A baby's play panel has a small steering toy that spins freely on an upright pivot. It is made as two shells; this is the upper one.

Datum is the turning axis at the seam between the shells, z up. The pivot is 12 mm across, up to 12.2 mm at the seam, and ends at z = 10.3 mm. There a fixed cap, 28 mm wide, sits on it. A moulding stub may stand slightly proud of the cap's rim level, 9.5 mm from the axis.

At the seam the lower shell's outline is a 38 mm disc joined to two grips. Each grip tapers from a 38 mm round end at (-1, ±31) to a 22 mm one at (29, ±15). At (-1, ±31) the lower shell has 3.2 mm holes through a 2 mm floor at the seam, reached from below.

A child may pull a grip with 90 N, and will chew it. 60,000 a year.

The grips continue the lower shell's outline as half-round, egg-shaped bodies, 19 mm high at the thick end, so the closed toy fills a small hand without an edge. ABS is tough and smooth, and a 2 mm moulded wall keeps it light.

The middle drum is 10 mm high, 0.3 mm below the cap, so it spins freely yet cannot lift off. Its 13.1 mm bore clears the pivot. A ring groove 0.7 mm deep in the drum's top lets the cap's stub pass at every angle.

Inside each grip a 6 mm post stands over the lower shell's hole. It is cored for a 2.9 x 9.5 mm tapping screw from below, which bites 7.5 mm. No screw shows on top.

The seam must shut tight and the outside must stay smooth, so the plastic enters through a separate 2 mm post inside the shell. Any gate mark stays hidden there.

The model, in CadQuery:

```python
"""Yoke top."""

from math import asin, atan2, cos, degrees, dist, radians, sin, tan
import cadquery as cq

DRAFT = 0.6
PILOT = {2.2: 1.8, 2.9: 2.4, 4.2: 3.5}  # at the mouth, for ISO 7049 tapping screws
GATE_RELIEF = 0.7  # room for a gate's vestige in the piece that it faces
TOY_WALL = 2
YOKE_D = 38
YOKE_H = 10
PIVOT_D = 12
GRIP = [(-1, 31, 19), (29, 15, 11)]  # the balls at a grip's two ends
GATE_POST, CAP_GATE, YOKE_GATE = 2, (9.5, 0), (-9, 10)  # the yoke's halves and its cap are each filled through a post inside


def post(d, z0, z1, at=(0, 0), draft=0):
    """A round post, d across at z0, that widens by the draft toward its root at z1."""
    root = d / 2 + abs(z1 - z0) * tan(radians(draft))
    return (
        cq.Workplane("XZ", origin=(at[0], at[1], 0))
        .polyline([(0, z0), (d / 2, z0), (root, z1), (0, z1)])
        .close()
        .revolve(360, (0, 0, 0), (0, 1, 0))
    )


def cored(d, mouth, end, at=(0, 0)):
    """A hole, d across at its mouth, that narrows by the draft."""
    return post(d, mouth, end, at, -DRAFT)


def polar(r, angle, about=(0, 0)):
    return about[0] + r * cos(radians(angle)), about[1] + r * sin(radians(angle))


YOKE_SCREWS = [(GRIP[0][0], s * GRIP[0][1]) for s in (1, -1)]


def yoke_body(inset, height):
    """Half of the steering yoke, from its seam up: a drum and two egg-shaped grips."""
    (x0, y0, r0), (x1, y1, r1) = GRIP
    long, r0, r1 = dist((x0, y0), (x1, y1)), r0 - inset, r1 - inset
    lean = 90 - degrees(asin((r0 - r1) / long))
    a, b = polar(r0, lean), polar(r1, lean, (long, 0))
    grip = (
        cq.Workplane("XY")
        .moveTo(-r0, 0)
        .threePointArc(polar(r0, 135), a)
        .lineTo(*b)
        .threePointArc(polar(r1, 30, (long, 0)), (long + r1, 0))
        .close()
        .revolve(180, (0, 0, 0), (1, 0, 0))
        .rotate((0, 0, 0), (0, 0, 1), degrees(atan2(y1 - y0, x1 - x0)))
        .translate((x0, y0, 0))
    )
    r = YOKE_D / 2 - inset
    drum = (
        cq.Workplane("XZ")
        .polyline([(0, 0), (r, 0), (r - 0.4, height - inset), (0, height - inset)])
        .close()
        .revolve(360, (0, 0, 0), (0, 1, 0))
        .faces(">Z")
        .edges()
        .fillet(2.5 - inset)
    )
    return drum.union(grip).union(grip.mirror("XZ"))


def yoke_shell(height):
    return (
        yoke_body(0, height)
        .cut(yoke_body(TOY_WALL, height))
        .cut(post(PIVOT_D + 1.1, 0, 30))
        .union(post(GATE_POST, 0, height - 1, YOKE_GATE, DRAFT))
    )


shell = yoke_shell(YOKE_H)
for p in YOKE_SCREWS:
    shell = shell.union(post(6, 0, GRIP[0][2] - 1, p, DRAFT))
for p in YOKE_SCREWS:
    shell = shell.cut(cored(PILOT[2.9], 0, GRIP[0][2] - 2.2, p))

# passes the cap's gate post
relief = (
    cq.Workplane("XY", origin=(0, 0, YOKE_H - GATE_RELIEF))
    .circle(CAP_GATE[0] + GATE_POST)
    .circle(CAP_GATE[0] - GATE_POST)
    .extrude(GATE_RELIEF)
)

result = shell.cut(relief)
```
